Please design the floor of the slot through which the cart's laser scanner looks out. It rides on the front bumper, which moves back 15 mm on touch, while the scanner stays still.

All sizes are from the bumper skin's nose, on the centre line. The skin is 1.2 thick: a bow of radius 600 over 24° each side, 7 of flat, 45° facets, 50 corners, sides at x ±350. A steel ledge follows its inside, 2 below the skin's top edge, with M3 threads at x ±70, 26 back; x ±240, 78 back; and x ±326, 188 back. The scanner's housing is 60 square with corners of radius 6, its middle 65 back at rest and 50 with the bumper in. Its window starts 5 above the skin's edge. A fixed bulkhead stands 225 back at rest, 210 with the bumper in. The floor carries only its own weight. Indoor use, 100 a year.

Nothing loads this piece, so it is a flat 2 mm sheet of ABS, cut on a router: a laser would melt its edges and give off hydrogen cyanide. At 2 mm it lies level with the skin's edge and below the scanner's window. Black returns little stray light to the scanner.

The outline follows the skin's inside with 0.3 mm of play, so it drops in from above. The opening has to suit the scanner at both ends of the bumper's travel. The housing covers 35 to 95 mm behind the nose at rest, and 20 to 80 with the bumper in. I cut from 17 to 98, and 66 wide, which leaves 3 mm at the worst place on every side. The back edge lies at 209 mm, 1 mm short of the bulkhead when the bumper is home. Six 3.4 mm holes take M3 screws into the ledge.

The model, in CadQuery:

```python
"""Slot floor. The bumper's nose is at y = -445 and back is +y; z = 0 is the underside, which lies on the ledge."""

import math
import cadquery as cq

HALF = 350  # half the width
NOSE = -445
BUMPER_LEAD = 20  # at rest the bumper is that far ahead of where it is drawn, so scanner and bulkhead lie that much farther behind its nose
SKIN = 1.2
BOW_R, BOW_ANGLE, BOW_FLAT = 600, 24, 7  # the bowed front, and the flat between it and each crease
CREASE_R, FACET_ANGLE, CORNER_R = 5, 45, 50
TRIM = 2  # the sheet's thickness
BULKHEAD = -240
SCANNER_Y = -400
SCANNER_W = 60
BUMPER_TRAVEL = 15
PUSHED = BUMPER_LEAD - BUMPER_TRAVEL  # pushed right in, the bumper is still that far ahead
FLOOR_HOLES = [(s * x, y) for s in (-1, 1) for x, y in ((70, -419), (240, -367), (326, -257))]
SIDES = (-1, 1)
PASS = {3: 3.4, 4: 4.5, 5: 5.5, 6: 6.6, 8: 9}  # clearance holes


def sin(degrees):
    return math.sin(math.radians(degrees))


def cos(degrees):
    return math.cos(math.radians(degrees))


def both(*points):
    """The points, and their twins on the left."""
    return [(s * x, *rest) for s in SIDES for x, *rest in points]


def crease(inset=0.0):
    """Where the right crease lies, that far inside the skin."""
    r, flat = BOW_R - inset, max(BOW_FLAT - inset * math.tan(math.radians(FACET_ANGLE - BOW_ANGLE) / 2), 1)
    return r * sin(BOW_ANGLE) + flat * cos(BOW_ANGLE), NOSE + BOW_R - r * cos(BOW_ANGLE) + flat * sin(BOW_ANGLE)


def plan(inset, back):
    """A sheet with the bumper's outline from above, that far inside its skin's outer face, cut off at y = back."""
    x, y = crease(inset)
    side, r = HALF - inset, BOW_R - inset
    bow = (r * sin(BOW_ANGLE), NOSE + BOW_R - r * cos(BOW_ANGLE))
    corners = [(x, y, max(CREASE_R - inset, 1.5)), (side, y + (side - x) * math.tan(math.radians(FACET_ANGLE)), CORNER_R - inset)]
    right = [c[:2] for c in corners] + [(side, back)]
    sheet = (
        cq.Workplane("XY")
        .moveTo(-bow[0], bow[1])
        .threePointArc((0, NOSE + inset), bow)
        .polyline(right + [(-px, py) for px, py in right[::-1]], includeCurrent=True)
        .close()
        .extrude(TRIM)
    )
    for x, y, radius in both(*corners):
        sheet = sheet.edges(cq.selectors.NearestToPointSelector((x, y, TRIM / 2))).fillet(radius)
    return sheet


scanner = (
    cq.Workplane("XY", origin=(0, SCANNER_Y + PUSHED + BUMPER_TRAVEL / 2, 0))
    .rect(SCANNER_W + 6, SCANNER_W + 6 + BUMPER_TRAVEL)
    .extrude(TRIM)
    .edges("|Z")
    .fillet(6)
)
holes = cq.Workplane("XY").pushPoints(FLOOR_HOLES).circle(PASS[3] / 2).extrude(TRIM)

result = plan(SKIN + 0.3, BULKHEAD + PUSHED - 1).cut(scanner).cut(holes)
```
